Design the elbow housing of a robot arm. Its datum is the point where the bending axis (y) meets the forearm's axis (x, forward).

The bending drive comes in from +y. Its flange is 320 across and seats at y = 205, with M8 screws on a 300 circle. Its motor, 120 square and 250 long, points to −y, 88 off the axis, down and back at 45 degrees; no screws fit beside it. An 8 mm pin stands 10 out of the flange toward −y, on the screws' circle and opposite the motor. The upper arm's face is at y = 285, and a seal of 330 bore needs a 15 mm gap there. To find the axis' zero, a gauge goes over a 6 mm pin on the upper arm, upright above the axis at y = 295, and over one on your part in line with it.

In front, the forearm's tube joins at x = 150 with a spigot of 252 and sixteen M10 on a radius of 141. These must be tightened from inside, since the outside stays smooth for hosing. The tube's threads will follow your holes. Cable plugs inside must be reachable by hand.

The drive gives 4.5 kN m at peak. The shoulder lifts this part, so mass counts. Yearly need: 100.

Because the shoulder has to lift it, the elbow is aluminium, A356 in the T6 state. Sand casting over a core gives the hollow body with its three openings, and it is milled from three sides. Only the hole of the mastering pin is drilled from a fourth, the top.

The walls are about 13 mm. A drum of 342 outside holds the drive. From the register to its mouth it is bored to 322, so that the 320 flange passes freely. It ends in the 330 spigot for the seal, which rests against a face at y = 270. Fourteen M8 screws hold the drive, each with 4,500 / 0.15 / 14 = 2.1 kN. The two beside the motor are left out.

The body runs back to x = −225, where a large opening with a 26 mm rim takes a cover. Hands reach the plugs through it, and so do tools. The sixteen front screws lean by 14 degrees, so that a straight driver reaches each of them from this opening. They are tightened before the drive goes in, as its motor would bar the way to several. A turned cone inside gives their washers a square seat.

CAD program (FreeCAD, mm):

```python
"""Elbow."""

import math

import FreeCAD as App
import Part
from FreeCAD import Vector


def pos(x, y, z):
    return App.Placement(Vector(x, y, z), App.Rotation())


def rot(axis, degrees):
    return App.Placement(Vector(0, 0, 0), App.Rotation(axis, degrees))


def normal(at):
    return at.Rotation.multVec(Vector(0, 0, 1))


def polar(r, degrees):
    return r * math.cos(math.radians(degrees)), r * math.sin(math.radians(degrees))


def circle_of(r, count, gap=0):
    """Evenly spaced points, less those within gap degrees of +x."""
    angles = [180 / count + 360 * k / count for k in range(count)]
    return [polar(r, a) for a in angles if gap <= a % 360 <= 360 - gap]


def frame(origin, z, x):
    return App.Placement(origin, App.Rotation(x, z.cross(x), z, "ZXY"))


def row_at(first, second, x):
    """The section at x between two rows of a loft."""
    return [a + (b - a) * (x - first[0]) / (second[0] - first[0]) for a, b in zip(first, second)]


ALONG_X = frame(Vector(0, 0, 0), Vector(1, 0, 0), Vector(0, 1, 0))
FLIP = rot(Vector(1, 0, 0), 180)
CENTRE = [(0, 0)]
PITCH = {8: 1.25}
TAP_DRILL = {8: 6.8}
CLEARANCE = {10: 11}
LEAD = 0.8  # lead-in chamfer
EDGE_BREAK = 0.5  # off the cut edges that a hand meets
UNDERSIZE = 0.02  # off the reamer, for m6 pins that only their fit holds
LINK_PIN, MASTER_PIN, MASTER_PIN_DEPTH = (8, 20), (6, 14), 10  # diameter, length

# Medium drive cartridge. Its frame: z from the motor's face toward the output, x toward the motor.
MOTOR_FLANGE, MOTOR_CORNER = 120, 18
MODULE, PINION, GEAR = 2, 22, 66
OFFSET = MODULE * (PINION + GEAR) / 2
RIM_R, FACE = 160, 80
RIM_SCREWS = (8, 150, 16, 30)  # thread, radius, count, length

SEAM_2 = 285  # the upper arm's inner faces
DRIVE_3 = frame(Vector(0, SEAM_2 - FACE, 0), Vector(0, 1, 0), Vector(-1, 0, -1))
WASH_SEALS = {3: (165, 15)}  # seat radius, width

LID_FLANGE = 26
ELBOW_WALL = 13
ELBOW_ROWS = [(-229, 165, 104, 240, 122, 130, 40), (-110, 175, 156, 219, 136, 145, 60), (20, 176, 182, 192, 150, 155, 95), (100, 171, 175, 178, 160, 160, 135), (154, 166, 166, 166, 163, 163, 158)]
ELBOW_ROOM_ROWS = [(-188, 169, 124, 236, 127, 135, 46), *ELBOW_ROWS[1:3], (123, 169, 171, 173, 161, 161, 145)]
ELBOW_FRONT, ELBOW_REAR, ELBOW_BORE_R = 150, -225, 126
DRUM_3 = [(0, -205), (171, -205), (171, 78), (0, 78)]  # in the frame of drive 3
DRUM_3_ROOM = [(0, 3), (156, 3), (157, 84), (0, 84)]
DRUM_3_BORE_R = 140
TAIL_POINTS = [(side * y, z) for side in (1, -1) for y, z in ((97, 83), (151.5, -30), (108, -219))]
EXTENSION_LEAN, EXTENSION_GRIP, CONE_RELIEF = 14, 21.5, 10
EXTENSION_SCREW = pos(141, 0, ELBOW_FRONT) * rot(Vector(0, 1, 0), EXTENSION_LEAN)
EXTENSION_SCREWS = [ALONG_X * rot(Vector(0, 0, 1), 360 * (k + 0.5) / 16) * EXTENSION_SCREW for k in range(16)]
SCREW_CONE = [(p.x, p.z) for side in (-1, 1) for p in [EXTENSION_SCREW.multVec(Vector(side * 11, 0, 0.1 - EXTENSION_GRIP))]]  # the face under their washers: radius, x


def hull(circles, at):
    """The outline drawn taut round circles (u, v, r), given counter-clockwise."""
    following = circles[1:] + circles[:1]
    normals = [math.atan2(b[1] - a[1], b[0] - a[0]) - math.acos((a[2] - b[2]) / math.hypot(b[0] - a[0], b[1] - a[1])) for a, b in zip(circles, following)]

    def on(c, angle):
        return at.multVec(Vector(c[0] + c[2] * math.cos(angle), c[1] + c[2] * math.sin(angle), 0))

    edges = []
    for k, (a, b) in enumerate(zip(circles, following)):
        middle = normals[k - 1] + (normals[k] - normals[k - 1]) % math.tau / 2
        edges.append(Part.Arc(on(a, normals[k - 1]), on(a, middle), on(a, normals[k])).toShape())
        edges.append(Part.LineSegment(on(a, normals[k]), on(b, normals[k])).toShape())
    return Part.Wire(edges)


def elbow_section(row, wall=0, at=None):
    x, half, top, bottom, above, below, r = row
    circles = [(half - r, 0), (above - r, top - r), (r - above, top - r), (r - half, 0), (r - below, r - bottom), (below - r, r - bottom)]
    return hull([(y, z, r - wall) for y, z in circles], at or ALONG_X * pos(0, 0, x))


def turned(profile, at):
    """Revolves a half section (r, z) about the frame's z."""
    points = [at.multVec(Vector(r, 0, z)) for r, z in profile]
    return Part.Face(Part.makePolygon(points + points[:1])).revolve(at.Base, normal(at), 360)


def band(inner, outer, z0, z1):
    return [(inner, z0), (outer, z0), (outer, z1), (inner, z1)]


def raised(wire, height, at):
    """Extrudes an outline along the frame's z."""
    return Part.Face(wire).extrude(normal(at) * height)


def seat(at, r, z, way, rise, inner=0, lead=0):
    """A round machined face at height z, from radius inner to r, open for rise toward the side way, with a lead-in at its mouth."""
    mouth = [(r, rise - lead), (r + lead, rise)] if lead else [(r, rise)]
    return turned([(u, z + way * h) for u, h in [(inner, 0), (r, 0), *mouth, (inner, rise)]], at)


def rim(at, r, z, way, side=1):
    """A broken edge of radius r, on a face at height z that looks toward the side way; side is 1 round the outside and -1 round a bore."""
    return turned([(r + side * out, z + way * h) for out, h in ((-1 - EDGE_BREAK, 1), (1, 1), (1, -1 - EDGE_BREAK))], at)


def elbow_verge(row, way):
    """A broken edge round an end face of the elbow. The frame's z looks out of the face."""
    at = ALONG_X * pos(0, 0, row[0]) * rot(Vector(0, 1, 0), 90 - 90 * way)
    kept = Part.makeLoft([elbow_section(row, EDGE_BREAK + z, at * pos(0, 0, z)) for z in (-3, 1)], True, True)
    return raised(elbow_section(row, -1.5, at * pos(0, 0, -2.5)), 3, at).cut(kept)


def holes(at, points, z, way, d, depth, core, deep):
    """Blind holes at points of a frame. They start at height z and are drilled from the side way; core and deep are the diameter and full depth of the drill that goes before a tap or reamer."""
    profile = [(0, 0), (d / 2, 0), (d / 2, -depth), (core / 2, -depth), (core / 2, -deep), (0, -deep - 0.3 * core)]
    return [turned(profile, at * pos(u, v, z) * (pos(0, 0, 0) if way > 0 else FLIP)) for u, v in points]


def tapped(at, points, z, way, thread, depth):
    return holes(at, points, z, way, thread, depth, TAP_DRILL[thread], depth + 2 * PITCH[thread])


def reamed(at, points, z, way, d, depth):
    return holes(at, points, z, way, d, depth, round(d) - 0.2, depth + 0.5)


def link_pin(at, r, angle, z, way):
    """For the relieved pin that clocks a bolted joint about its pilot, in one position only. It lies captive between two blind holes."""
    return reamed(at * rot(Vector(0, 0, 1), angle - 90), [(0, r)], z, way, LINK_PIN[0], LINK_PIN[1] / 2 + 1)


def master_pin(at, r):
    """For a mastering pin. One stands on each side of a seam, and a slotted gauge goes over both only at the axis' zero."""
    return reamed(at, CENTRE, r, 1, MASTER_PIN[0] - UNDERSIZE, MASTER_PIN_DEPTH)


def keyhole(at, fillet=5):
    """The drum's bore with the way for the motor, filleted where they meet."""
    r = DRUM_3_BORE_R
    side, corner = MOTOR_FLANGE / 2 + 3, MOTOR_CORNER + 3
    far = OFFSET + side
    k = corner * (1 - math.sqrt(0.5))
    # fillet centre, its end on the bore and its middle
    cy = side + fillet
    cx = math.sqrt((r + fillet) ** 2 - cy ** 2)
    ax, ay = cx * r / (r + fillet), cy * r / (r + fillet)
    middle = (math.atan2(cy, cx) - 1.5 * math.pi) / 2
    mx, my = cx + fillet * math.cos(middle), cy + fillet * math.sin(middle)

    def p(u, v):
        return at.multVec(Vector(u, v, 0))

    curves = [
        Part.Arc(p(ax, ay), p(-r, 0), p(ax, -ay)),
        Part.Arc(p(ax, -ay), p(mx, -my), p(cx, -side)),
        Part.LineSegment(p(cx, -side), p(far - corner, -side)),
        Part.Arc(p(far - corner, -side), p(far - k, k - side), p(far, corner - side)),
        Part.LineSegment(p(far, corner - side), p(far, side - corner)),
        Part.Arc(p(far, side - corner), p(far - k, side - k), p(far - corner, side)),
        Part.LineSegment(p(far - corner, side), p(cx, side)),
        Part.Arc(p(cx, side), p(mx, my), p(ax, ay))]
    return Part.Wire([c.toShape() for c in curves])


def elbow_skin():
    skin = Part.makeLoft([elbow_section(row) for row in ELBOW_ROWS], True, False, False, 8)
    return skin.fuse(turned(DRUM_3, DRIVE_3)).removeSplitter()


def elbow_room():
    flange = ELBOW_ROOM_ROWS[-1][0]
    room = raised(keyhole(DRIVE_3 * pos(0, 0, -150)), 158, DRIVE_3)
    room = room.cut(Part.makeBox(100, 600, 600, Vector(flange, -300, -300)))
    room = room.fuse(turned(DRUM_3_ROOM, DRIVE_3))
    room = room.fuse(Part.makeLoft([elbow_section(row, ELBOW_WALL) for row in ELBOW_ROOM_ROWS], True, False, False, 8))
    room = room.fuse(raised(elbow_section(ELBOW_ROWS[0], LID_FLANGE, ALONG_X * pos(0, 0, ELBOW_REAR - 10)), 55, ALONG_X))
    room = room.fuse(turned(band(0, ELBOW_BORE_R - 4, flange - 10, ELBOW_FRONT + 30), ALONG_X))
    return room.removeSplitter()


ELBOW_CUTS = {
    "front": seat(ALONG_X, 172, ELBOW_FRONT, 1, 24),
    "bore": seat(ALONG_X, ELBOW_BORE_R, ELBOW_FRONT - 29, 1, 29, lead=LEAD),
    "screws": [turned(band(0, CLEARANCE[10] / 2, -EXTENSION_GRIP - 1, 2), at) for at in EXTENSION_SCREWS],
    "drum": seat(DRIVE_3, 178, FACE - 5, 1, 6),
    "seal": seat(DRIVE_3, 178, FACE - WASH_SEALS[3][1], 1, 10, inner=WASH_SEALS[3][0]),
    "passage": seat(DRIVE_3, RIM_R + 1, 9, 1, FACE - 14, lead=LEAD),
    "register": seat(DRIVE_3, RIM_R, 0, 1, 9, lead=LEAD),
    "drive screws": tapped(DRIVE_3, circle_of(RIM_SCREWS[1], RIM_SCREWS[2], gap=30), 0, 1, 8, 19),
    "drive pin": link_pin(DRIVE_3, RIM_SCREWS[1], 180, 0, 1),
    "pin": link_pin(ALONG_X, 138, 90, ELBOW_FRONT, 1),
    "master": master_pin(pos(0, DRIVE_3.Base.y - 8, 0), 172),
    "rear": seat(ALONG_X, 300, ELBOW_REAR, -1, 8),
    "rear verge": elbow_verge(row_at(*ELBOW_ROWS[:2], ELBOW_REAR), -1),
    "front verge": elbow_verge(row_at(*ELBOW_ROWS[-2:], ELBOW_FRONT), 1),
    "drum rim": rim(DRIVE_3, DRUM_3[1][0], FACE - WASH_SEALS[3][1], 1),
    "cover screws": tapped(ALONG_X, TAIL_POINTS, ELBOW_REAR, -1, 8, 15)}

elbow = elbow_skin().cut(elbow_room())
for cut in ELBOW_CUTS.values():
    elbow = elbow.cut(cut)

inner, outer = SCREW_CONE
elbow = elbow.cut(turned([inner, outer, (outer[0], outer[1] - CONE_RELIEF), (inner[0], outer[1] - CONE_RELIEF)], ALONG_X))

result = elbow.removeSplitter()
Part.show(result)
```
